Two arm sockets are bolted to the outside of a plastic drone body, one on each side. Rotor thrust pushes their upper bolts inward with 2.1 kN along each arm. Your part goes between them, inside, so that the pushes meet.

Datum: x from the midplane, y aft, both in mm. Its end faces bear on backing plates, which the arms' axes meet at (±108, -198) and which face 18° ahead of abeam. On each face two M5 bolts come through square, 23 mm ahead of the axis and 38.5 mm behind it, at one height.

A circuit board 116 x 62 mm, centred at (0, -176), must lift out upward past the part. A bracket and two tray posts stand on it, on M4 threads at (±64, -230) and (±41, -230). Ahead of each end it must clear a plastic pillar for a canopy screw, at (±95, -234): 6.5 mm thick, square to the plate, reaching 4 mm inboard of that point, and with its upright corners rounded by 2 mm. It stays dry. We build 1,000 aircraft a year with one each.

The board decides the shape. A straight bar between the faces would cover it, so the middle runs ahead of it at y -223 to -237, which leaves 16 mm. At each end the bar turns along the backing plate and takes both bolts.

That detour costs bending. The push has 1.97 kN across the body, 32 mm behind the bar's centre: 63 N m on 10 x (14³ - 4³)/(6 x 14) = 319 mm³, through an M4 thread, is 198 MPa, and direct compression adds 20. The walls take the push's aft part; no other help from them is counted. 6061-T6 yields at about 240 MPa, so it would hold the middle at full thrust with little to spare.

It wouldn't hold the bends. There the slant that passes the pillar leaves only 9.3 mm: 58 N m on 10 x 9.3²/6 = 144 mm³ is 402 MPa, and compression adds 20. At the forward bolt the hole leaves 4.7 x 14²/6 = 154 mm³ for 39 N m, which is 253 MPa. So the plate is 7075-T6, which yields at about 460 MPa: the bends hold at full thrust with 8% to spare. The slant clears the pillar by 0.4 mm; 0.5 mm further ahead it would touch.

The part is flat, so it is cut from 10 mm plate and then drilled. The cutting is by water jet, as a laser can crack the edges of 7075. The bolt holes run edgewise through the 14 mm ends, 5.3 mm wide at mid-thickness. The four M4 threads go right through the 10 mm.

The part in OpenSCAD (millimetres):

```openscad
// Front tie, of 7075-T6 plate.

$fn = 96;

SIDE_X = 757;
SIDE_Y = 409;
LOW_Z = 521;  // arm axis: front side
FRONT_SWEEP = -18;
SIDE_REACH = 617;  // socket face to motor shaft
SIDE_SOCKET_L = 60;
SOCKET_WIDE = 44;
BOLT_YS = [-23, 38.5];
BOLT_Z = 24;
PLATE_T = 2;
WALL = 3;
WALL_Z = 560;
WALL_DRAFT = 0.6;
TIE_T = 10;
TIE_W = 14;
BRACE_SCREW_X = 64;
STANDOFF_X = 41;
SHORT_STANDOFF_Y = -230;
TIE_Z = LOW_Z + BOLT_Z;
TIE_Y = -223;
CORNER_X = 74;
TIP = -31;  // the front tie's slant passes a canopy screw's pillar
CORNER_R = 1.5;
BOLT_D = 5.3;
SCREW_D = 4;
eps = 0.1;

function both_sides(half) =
    concat(half, [for (i = [len(half) - 1 : -1 : 0]) [-half[i].x, half[i].y]]);

function wall_at(z) = WALL + (WALL_Z - z) * tan(WALL_DRAFT);

// distance along the arm from the motor shaft, measured inward from the backing plate
function arm_x(inward) =
    -SIDE_REACH - SIDE_SOCKET_L - wall_at(TIE_Z - TIE_T / 2) - PLATE_T - inward;

// x, y on the tie's end
function on_tie(inward, y) = [
    SIDE_X + arm_x(inward) * cos(FRONT_SWEEP) - y * sin(FRONT_SWEEP),
    -SIDE_Y + arm_x(inward) * sin(FRONT_SWEEP) + y * cos(FRONT_SWEEP)
];

// rounds outer and inner corners by r
module rounded(r) {
    offset(r = r) offset(r = -2 * r) offset(delta = r) children();
}

module tie_outline() {
    p0 = on_tie(TIE_W, SOCKET_WIDE);
    p1 = on_tie(TIE_W, 0);
    half = [
        [CORNER_X, TIE_Y - TIE_W],
        on_tie(0, TIP),
        on_tie(0, SOCKET_WIDE),
        p0,
        [p0.x + (TIE_Y - p0.y) * (p1.x - p0.x) / (p1.y - p0.y), TIE_Y]
    ];
    rounded(CORNER_R) polygon(both_sides(half));
}

module bolt_holes() {
    translate([SIDE_X, -SIDE_Y, TIE_T / 2])
        rotate([0, 0, FRONT_SWEEP])
            for (y = BOLT_YS)
                translate([arm_x(TIE_W) - eps, y, 0])
                    rotate([0, 90, 0])
                        cylinder(d = BOLT_D, h = TIE_W + 2 * eps);
}

module brace_seat_holes() {
    for (x = [STANDOFF_X, BRACE_SCREW_X])
        translate([x, SHORT_STANDOFF_Y, -eps])
            cylinder(d = SCREW_D, h = TIE_T + 2 * eps);
}

difference() {
    linear_extrude(TIE_T) tie_outline();
    for (side = [0, 1])
        mirror([side, 0, 0]) {
            bolt_holes();
            brace_seat_holes();
        }
}
```
